A curved clear door, 4 thick and about 7 kg, slides round a half circle behind a machine table. It needs a guide at its foot and the same piece upside down overhead, so 200 a year. Measure from the table's axis and from the guide's back face. The door's mid-line is at radius 759. Glides on the door run on the lower guide's top, with the door's edge 11 below them; overhead the door enters by 10 and may grow 3. M6 screws hold the lower guide at radius 749, at 2, 60, 120 and 178°, and the upper one at 2 and 178° only. A screen outside radius 773 is fixed with M5 screws 6 from the back face, at 8, 28.5, 49, 69.5 and 90°. Three uprights on the guide's inner side are held by M5 screws in the other ends of the same holes, at 8, 49 and 90°. Coolant mist reaches it.

A groove of constant section round a half circle suits an extruded aluminium profile, rolled to radius and then drilled and tapped. Milling it from plate would waste nearly all of a sheet 1.5 m wide.

The section is 32 wide and 25 high, from radius 741 to 773. The groove is 5 wide, which leaves a 4 mm door 0.5 each side. It is 13 deep: that gives the door's edge 2 of clearance below, and the 10 of lap plus 3 of growth above.

Turned over, the piece swaps left and right. So the five radial M5 holes are repeated as a mirror image, nine in all, and one part serves both places. They lie 6 from the back, which keeps 3.5 of metal under the groove. Two further M6 threads are tapped in the top face at 136 and 170°.

CAD program (CadQuery, mm):

```python
"""Door track."""

import math
import cadquery as cq

REAR_R = 773
TRACK_W = 32
TRACK_H = 25
GROOVE_R = 759
GROOVE_W = 5
GROOVE_DEPTH = 13
TRACK_SCREW_R, TRACK_SCREWS, TRACK_HOLES = 749, (2, 60, 120, 178), (8, 28.5, 49, 69.5, 90)
TRACK_SPARES = (136, 170)
PITCH = {3: 0.5, 4: 0.7, 5: 0.8, 6: 1, 8: 1.25, 10: 1.5, 12: 1.75, 16: 2}
CLEARANCE = {3: 3.4, 4: 4.5, 5: 5.5, 6: 6.6, 8: 9, 10: 11, 12: 13.5, 16: 18}


def polar(radius, angle):
    return radius * math.cos(math.radians(angle)), radius * math.sin(math.radians(angle))


def tapped(size, depth):
    """A blind thread, with the tap drill's run-out and point under it."""
    core, end = round(size - PITCH[size] + 0.01, 1), depth + 2 * PITCH[size]
    section = [(0, 0), (size / 2, 0), (size / 2, -depth), (core / 2, -depth), (core / 2, -end), (0, -end - 0.3 * core)]
    return cq.Workplane("XZ").polyline(section).close().revolve(360, (0, 0), (0, 1))


TRACK_INNER_R = REAR_R - TRACK_W


def track_section():
    """The aluminium profile of the door's tracks, in radius and height."""
    inner, outer, floor = GROOVE_R - GROOVE_W / 2, GROOVE_R + GROOVE_W / 2, TRACK_H - GROOVE_DEPTH
    return [(TRACK_INNER_R, 0), (REAR_R, 0), (REAR_R, TRACK_H), (outer, TRACK_H), (outer, floor), (inner, floor), (inner, TRACK_H), (TRACK_INNER_R, TRACK_H)]


def make_door_track():
    rail = cq.Workplane("XZ").polyline(track_section()).close().revolve(180, (0, 0), (0, 1))
    rail = rail.cut(
        cq.Workplane("XY")
        .pushPoints([polar(TRACK_SCREW_R, angle) for angle in TRACK_SCREWS])
        .circle(CLEARANCE[6] / 2)
        .extrude(TRACK_H)
    )
    for angle in TRACK_SPARES:  # fixing points, which screws close in the upper track
        rail = rail.cut(tapped(6, 12).translate((*polar(TRACK_SCREW_R, angle), TRACK_H)))
    drill = cq.Workplane("YZ", origin=(REAR_R + 1, 0, 6)).circle(5 / 2).extrude(-(TRACK_W + 2))
    for angle in sorted({*TRACK_HOLES, *(180 - a for a in TRACK_HOLES)}):
        rail = rail.cut(drill.rotate((0, 0, 0), (0, 0, 1), angle))
    return rail


result = make_door_track()
```
